- Closes the top of a serving robot's base, frames its front sensors and keeps spilled drinks off the electronics.
- Datum: robot centre, y rearward, z from the floor, mm.
- Rests on a shelf at z 207, M4 threads at (±80, −150) and (±80, 215).
- White side skin: upper edge at z 203, falling to 134 between y −172 and −222. The fascia lies flush with it: the edge reaches x ±238 and y 275 at z 203, and y −259 at z 134.
- Passing through: a scanner, 70 across, at (0, 0), looking out above z 222; posts 12 across at (±143, −168); posts 14 × 84 at (±192, 94).
- Looking forward: camera at z 176, view 108 × 20; lamps 74 × 12 at x ±131, z 158; ultrasonic sensor 20 across at z 150; line sensor 78 × 11 at z 206.
- Four 13 mm infrared sensors at x ±131 and ±163, looking ahead and upward.
- Carries no body weight; wiped daily.
- 1,500 a year.

One ABS moulding, 3 mm thick, makes both lid and fascia, so no seam lies over the electronics. The lid is at z 219. Its rim slopes down 14.5 mm over 18 mm, which gives the infrared sensors a face that looks ahead and upward. Their holes are drilled square to that slope. The other front openings face straight ahead, so one slide forms them all. A notch in the front edge gives the line sensor its view.

Round the scanner stands a collar of 75 mm bore and 3 mm height. An O-ring of 3 mm cord sits in the 2.5 mm gap and is squeezed by a sixth. The post holes lie flush in the lid, with 1 mm of play all round. Left open, they let any spill that reaches one run down the post to the shelf. So once the lid is screwed down, and before the body goes on, a bead of neutral-cure silicone closes the gap round each of the four posts. It is 4 mm wide, which covers the gap and 3 mm of the lid, and 3 mm high like the collar, so it stays below the scanner's view. Whoever lifts the lid later cuts the beads and lays new ones.

Four wells bring the screw heads down to 3 mm above the shelf. A gap of 0.4 mm separates the fascia from the white skin.

The part in build123d (millimetres):

```python
"""Base top."""

import math
from build123d import *

SIDES = (1, -1)
FRONT, REAR = -1, 1
WALL = 3
INSIDE_R = WALL / 2
M4_WIDE = 5.3
HALF_WIDTH, SIDE_CROWN = 245, 2000
PLAN_END = {FRONT: (264, 800, 100), REAR: (282, 480, 115)}  # reach, crown, corner
PLATE_Z = 84
BAND_Z = 203
BAND_DIP = 134
BASE_TOP = 219
TOP_GAP = 0.4
SHELF_Z, SHELF_T = BAND_Z, 4  # the white bands hang under it, so that they come off with the body in place
SHELF_TOP = SHELF_Z + SHELF_T
BAND_INSET, BAND_LEAN, TOP_INSET = 4, 0.025, 25
DIP_FROM, DIP_TO, DIP_R = -222, -172, 40
LAMP_X, LAMP_Z, LAMP_LENGTH, LAMP_HEIGHT = 131, 158, 74, 12
SONAR_Z, SONAR_D = 150, 20
EYE_X, EYE_D = (131, 163), 13
WINDOW_OUTLINE = [(54, 166, 10), (62, 186, 2)]
NOTCH_Z, NOTCH_Y, NOTCH_HALF = 193, -237, (38, 87)
RANGER_Z, RANGER_W, RANGER_H = 206, 78, 11
LIDAR_D = 70
SEAL_GAP = 2.5
SEAL_Z = 217.5
COLLAR_H = 3
TOP_SCREWS = [(s * 80, y) for s in SIDES for y in (-150, 215)]
POST_X, POST_Y, POST_D = 143, -168, 12
FLAT_POST_X = 192
FLAT_POST_Y = 94
FLAT_POST_L = 84
FLAT_POST_W = 14


def tan(degrees):
    return math.tan(math.radians(degrees))


def contour(points, inset=0):
    """A closed outline through (u, v) or (u, v, corner radius), moved inward by inset."""
    spots = [Vector(p[0], p[1]) for p in points]
    hand = math.copysign(1, sum(a.cross(b).Z for a, b in zip(spots, spots[1:] + spots[:1])))
    corners = []
    for k, p in enumerate(spots):
        a, b = (p - spots[k - 1]).normalized(), (spots[(k + 1) % len(spots)] - p).normalized()
        turn = math.atan2(a.cross(b).Z, a.dot(b))
        tip = p + Vector(-a.Y - b.Y, a.X + b.X) * (hand * inset / (1 + a.dot(b)))
        r = max(points[k][2] - inset * math.copysign(1, turn * hand), 0.3) if len(points[k]) > 2 else 0
        leg = r * math.tan(abs(turn) / 2)
        corners.append((tip - a * leg, tip + (b - a).normalized() * (r / math.cos(turn / 2) - r) if r else None, tip + b * leg))
    edges = []
    for (start, mid, end), after in zip(corners, corners[1:] + corners[:1]):
        if mid is not None:
            edges.append(Edge.make_three_point_arc(start, mid, end))
        if (after[0] - end).length > 1e-6:
            edges.append(Edge.make_line(end, after[0]))
    return Wire(edges)


def mirrored(half):
    """The whole of an outline that is given for u > 0."""
    return [*half, *[(-p[0], *p[1:]) for p in reversed(half)]]


def oblong(w, h, r=0, u=0, v=0):
    return [(u + a * w / 2, v + b * h / 2, r)[: 3 if r else 2] for a, b in ((1, -1), (1, 1), (-1, 1), (-1, -1))]


def laid(wire, axis, at):
    """An outline set across an axis: (y, z) across X, (x, z) across Y, (x, y) across Z."""
    return {"X": Plane.YZ.offset(at), "Y": Plane.XZ.offset(-at), "Z": Plane.XY.offset(at)}[axis] * wire


def prism(points, axis, start, end, inset=0):
    return Solid.extrude(Face(laid(contour(points, inset), axis, start)), getattr(Axis, axis).direction * (end - start))


def peg(at, way, d, length, draft=0):
    """A cylinder from a point along a direction; with draft it narrows as it goes."""
    plane = Plane(at, z_dir=way)
    return Solid.make_cone(d / 2, d / 2 - length * tan(draft), length, plane) if draft else Solid.make_cylinder(d / 2, length, plane)


def cut(shape, *tools):
    return Part(shape.cut(*tools).solids())


RIDGES = 1


def creases(shape, sense):
    """The ridges or valleys at which a solid's skin turns by more than 30 degrees."""
    beside = {}
    for face in shape.faces():
        for edge in face.edges():
            beside.setdefault(edge, []).append((face, edge))
    found = []
    for (first, edge), (second, _) in (pair for pair in beside.values() if len(pair) == 2):
        a, b = first.normal_at(edge @ 0.5), second.normal_at(edge @ 0.5)
        if a.get_angle(b) > 30 and sense * a.cross(b).dot(edge % 0.5) > 0:
            found.append(edge)
    return found


def eased(shape, radius, where, sense=RIDGES):
    """A solid with those creases rounded whose middle lies where asked. A room's ridges are its moulding's inside corners."""
    return shape.solid().fillet(radius, [edge for edge in creases(shape.solid(), sense) if where(edge @ 0.5)])


def corner_centre(end):
    reach, crown, r = PLAN_END[end]
    a, b = Vector(HALF_WIDTH - SIDE_CROWN, 0), Vector(0, end * (reach - crown))
    span, way = (b - a).length, (b - a).normalized()
    along = ((SIDE_CROWN - r) ** 2 - (crown - r) ** 2 + span**2) / (2 * span)
    return a + way * along + Vector(-way.Y, way.X) * (end * math.sqrt((SIDE_CROWN - r) ** 2 - along**2))


def plan(inset, draft=0):
    """The base's outline from above, moved inward; with draft, which this part does not use, its sides run straight to a corner at y 0."""
    marks = {}
    for end, (reach, crown, r) in PLAN_END.items():
        centre = corner_centre(end)
        to_side, to_end = (centre - Vector(HALF_WIDTH - SIDE_CROWN, 0)).normalized(), (centre - Vector(0, end * (reach - crown))).normalized()
        marks[end] = [centre + way * (r - inset) for way in (to_side, (to_side + to_end).normalized(), to_end)]
    left = [*marks[FRONT][::-1], Vector(HALF_WIDTH - inset, 0), *marks[REAR]]
    ring = [*left, Vector(0, PLAN_END[REAR][0] - inset), *[Vector(-p.X, p.Y) for p in left[::-1]], Vector(0, inset - PLAN_END[FRONT][0]), left[0]]
    arcs = [[Edge.make_three_point_arc(*ring[k : k + 3])] for k in range(0, 16, 2)]
    for k, side in ((1, 1), (5, -1)) if draft else ():
        run, (start, _, end) = (SIDE_CROWN - inset) * tan(draft), ring[2 * k : 2 * k + 3]
        at = lambda y: Vector(side * on_side(y, inset)[0].X, side * y)
        seam = Vector(side * (on_side(run, inset)[0].X + run * tan(draft)), 0)
        arcs[k] = [Edge.make_three_point_arc(start, at(-1.3 * run), at(-run)), Edge.make_line(at(-run), seam), Edge.make_line(seam, at(run)), Edge.make_three_point_arc(at(run), at(1.3 * run), end)]
    return Wire([edge for arc in arcs for edge in arc])


def barrel(*levels, draft=0):
    """A solid through the plan at several (height, inset)."""
    return Solid.make_loft([laid(plan(inset, draft), "Z", z) for z, inset in levels], ruled=True)


def on_side(y, inset):
    """A point of the plan's left side, and the way out of it."""
    out = Vector(math.sqrt((SIDE_CROWN - inset) ** 2 - y**2), y)
    return Vector(HALF_WIDTH - SIDE_CROWN, 0) + out, out.normalized()


def on_end(end, x, inset):
    """A point of the plan's front or rear, and the way out of it."""
    reach, crown, _ = PLAN_END[end]
    out = Vector(x, end * math.sqrt((crown - inset) ** 2 - x**2))
    centre, r = corner_centre(end), PLAN_END[end][2] - inset
    if abs(x) > centre.X * (crown - inset) / (crown - r - inset):
        way = Vector(math.copysign(abs(x) - centre.X, x), end * math.sqrt(r**2 - (abs(x) - centre.X) ** 2))
        return Vector(math.copysign(centre.X, x), centre.Y) + way, way.normalized()
    return Vector(0, end * (reach - crown)) + out, out.normalized()


UP = Vector(0, 0, 1)


def band_inset(z):
    return BAND_INSET + (z - PLATE_Z) * BAND_LEAN


def below_dip(drop=0):
    """All that lies under the white band's upper edge, which dips at the front."""
    return prism([(-400, 0), (400, 0), (400, BAND_Z), (DIP_TO, BAND_Z, DIP_R), (DIP_FROM, BAND_DIP, DIP_R * 0.6), (-400, BAND_DIP)], "X", -300, 300, drop)


CHAMFER_Z = BAND_Z + 1.5
CHAMFER_RUN = (TOP_INSET - band_inset(CHAMFER_Z)) / (BASE_TOP - CHAMFER_Z)


def top_cone(wall=0):
    """The dark top of the base, or the room in it."""
    knee, shift = CHAMFER_Z - 0.45 * wall, wall * math.hypot(1, CHAMFER_RUN)
    return barrel((BAND_DIP - 10, band_inset(BAND_DIP - 10) + wall), (knee, band_inset(knee) + wall), (BASE_TOP - wall, TOP_INSET + shift - wall * CHAMFER_RUN))


def notch(wall=0):
    ends = [(NOTCH_Z - wall, NOTCH_HALF[0] + wall / 3, NOTCH_Y + wall), (BASE_TOP + 3, NOTCH_HALF[1] + 2 * wall, NOTCH_Y + 4 + wall)]
    return Solid.make_loft([laid(contour(mirrored([(half, -300), (half, y)])), "Z", z) for z, half, y in ends], ruled=True)


def wells(spots, top, floor, d, grow=0):
    """Screw wells that reach down from a cover, with the diameter d at their floor."""
    return [peg((x, y, floor), UP, d + 2 * grow, top - floor, -1.5) for x, y in spots]


def base_top_body():
    return cut(top_cone(), notch(), *wells(TOP_SCREWS, BASE_TOP + 1, SHELF_TOP + WALL, 11))


def lamp_outline(side):
    return oblong(LAMP_LENGTH, LAMP_HEIGHT, LAMP_HEIGHT / 2 - 0.5, side * LAMP_X, LAMP_Z)


def fascia_openings():
    outlines = [mirrored(WINDOW_OUTLINE), *map(lamp_outline, SIDES), oblong(RANGER_W, RANGER_H, 3, 0, RANGER_Z)]
    return [*[prism(outline, "Y", -280, -225) for outline in outlines], peg((0, -280, SONAR_Z), (0, 1, 0), SONAR_D, 40)]


def base_top_blank():
    with BuildPart() as part:
        add(base_top_body())
        add(eased(cut(top_cone(WALL), notch(WALL), *wells(TOP_SCREWS, BASE_TOP, SHELF_TOP, 11, 2.5)), INSIDE_R, lambda at: at.Z > BAND_DIP), mode=Mode.SUBTRACT)
        add(cut(below_dip(-TOP_GAP), *wells(TOP_SCREWS, BASE_TOP, SHELF_TOP, 11, 2.5)), mode=Mode.SUBTRACT)
        add(peg((0, 0, BASE_TOP - 1), UP, LIDAR_D + 2 * SEAL_GAP + 5, COLLAR_H + 1, 3))
        add(peg((0, 0, SEAL_Z), UP, LIDAR_D + 2 * SEAL_GAP, 2 * COLLAR_H, -0.5), mode=Mode.SUBTRACT)
        with BuildSketch(Plane.XY.offset(SHELF_TOP)):
            Circle(LIDAR_D / 2 + 0.8)
            with Locations(*[(s * POST_X, POST_Y) for s in SIDES]):
                Circle(POST_D / 2 + 1)  # the gap round all four posts is closed with silicone at assembly
            with Locations(*[(s * FLAT_POST_X, FLAT_POST_Y) for s in SIDES]):
                RectangleRounded(FLAT_POST_W + 2, FLAT_POST_L + 2, 3)
            with Locations(*TOP_SCREWS):
                Circle(M4_WIDE / 2)
        extrude(amount=BASE_TOP - SHELF_TOP, mode=Mode.SUBTRACT)
        add(fascia_openings(), mode=Mode.SUBTRACT)
    return part.part


def eye_seats():
    z = (CHAMFER_Z + BASE_TOP) / 2
    spots = [on_end(FRONT, s * x, (band_inset(CHAMFER_Z) + TOP_INSET) / 2) for s in SIDES for x in EYE_X]
    return [(at + UP * z, (out + UP * CHAMFER_RUN).normalized()) for at, out in spots]


def eye_holes():
    return [(at + out, -out, EYE_D, 6) for at, out in eye_seats()]


blank = base_top_blank()
holes = eye_holes()

with BuildPart() as part:
    add(blank)
    add([peg(*hole) for hole in holes], mode=Mode.SUBTRACT)

result = part.part
```
